The push handle of a one-tonne wheeled lifting unit is a bent 42 x 4 mm steel tube. Its two uprights stand square on an 80 mm steel deck, and the bar is 808 mm above it. Rental crews haul the unit by this bar with up to 3 kN, so each upright takes 1.5 kN forwards or backwards. Please design the stiffener for the foot of each upright.

The tube's outer face is only 4 mm from the deck's edge. On the inner side the deck is free for 150 mm. Both neighbours are mild steel and are painted together with your part. The unit works indoors and gets knocked. We need 240 a year.

Unstiffened, the upright would bend at its foot with 1.5 kN x 808 mm = 1.21 kN m. On the tube's 4.15 cm³ that is 292 MPa, above the 235 MPa yield. The stiffener has to move the peak up the tube. At 300 mm high it leaves 1.5 kN x 508 mm, or 184 MPa, in plain tube.

It stands on the inner side, because outside there are only 4 mm of deck. Its foot runs 92 mm along the deck.

An 8 mm plate of S235 welds readily to both neighbours and is laser-cut in one pass, with no bend or hole. The top ends in a 12 mm land and the foot in a 40 mm high toe, so neither weld finishes on a thin edge that would burn away. The square corner is clipped by 8 mm to clear the weld between tube and deck.

The part in FreeCAD (millimetres):

```python
"""Handle gusset."""

import FreeCAD as App
import Part
from FreeCAD import Vector

GUSSET_T = 8
HANDLE_GUSSET = dict(foot=92, height=300, toe=40, land=12)
UP = Vector(0, 0, 1)


def outline(*corners):
    """A flat outline through corners (x, y)."""
    points = [Vector(x, y, 0) for x, y in corners]
    return Part.Face(Part.makePolygon(points + points[:1]))


def gusset(foot, height, toe, land, relief=8):
    """A stiffener whose square corner is the origin, clipped there to clear the weld."""
    flat = outline((relief, 0), (foot, 0), (foot, toe), (land, height), (0, height), (0, relief))
    return flat.extrude(UP * GUSSET_T)


result = gusset(**HANDLE_GUSSET)
Part.show(result)
```
